When a roof washer is parked in the yard it leans to one side, and this part is what it leans on. There is one under each wing.

- It hangs from a single upright plate, 6.35 mm thick and 110 mm wide, at its front end. The plate's lower edge is 26 mm below the part's upper face.
- The yard's rest is a timber up to 90 mm wide that lies lengthwise under the part. It must not slip out sideways.
- The rest may bear anywhere from 40 to 280 mm behind the plate.
- Load: up to 400 N upward.
- Mud, rain and detergent.
- 20 a year.

The part is a cantilever, held at one end only, and it must also keep a timber from sliding sideways. A channel with its lips down does both.

It is folded from 3.04 mm 304 sheet, 110 mm wide outside and 26 mm deep. Those sizes match the plate, so it can be welded along the web and both lips. Inside there are 104 mm between the lips, or 96 mm flat between the bends, and a 90 mm timber sits without riding up on the radii.

The length is 320 mm, 40 mm more than the farthest point of the rest. With 400 N at 280 mm the root sees 112 N m. The channel's modulus at the edge of the lips is about 1,100 mm³, which gives roughly 100 MPa, half the yield strength of 304. A flat strip of the same sheet would bend at once; the lips make the difference.

The part in CadQuery (millimetres):

```python
"""Shoe. Channel under a wing, on which the parked machine leans."""

import cadquery as cq

PLATE_3 = 3.04
SHOE_LONG = 320
SHOE_S = (320, 430)
SHOE_LIP = 26
BEND = 4  # inside radius

half = (SHOE_S[1] - SHOE_S[0]) / 2

hollow = (
    cq.Workplane("XY", origin=(-SHOE_LONG, 0, -SHOE_LIP))
    .box(SHOE_LONG, 2 * (half - PLATE_3), SHOE_LIP - PLATE_3, centered=(False, True, False))
    .edges("|X and >Z")
    .fillet(BEND)
)

shoe = (
    cq.Workplane("XY", origin=(-SHOE_LONG, 0, -SHOE_LIP))
    .box(SHOE_LONG, 2 * half, SHOE_LIP, centered=(False, True, False))
    .edges("|X and >Z")
    .fillet(BEND + PLATE_3)
    .cut(hollow)
)

result = shoe
```
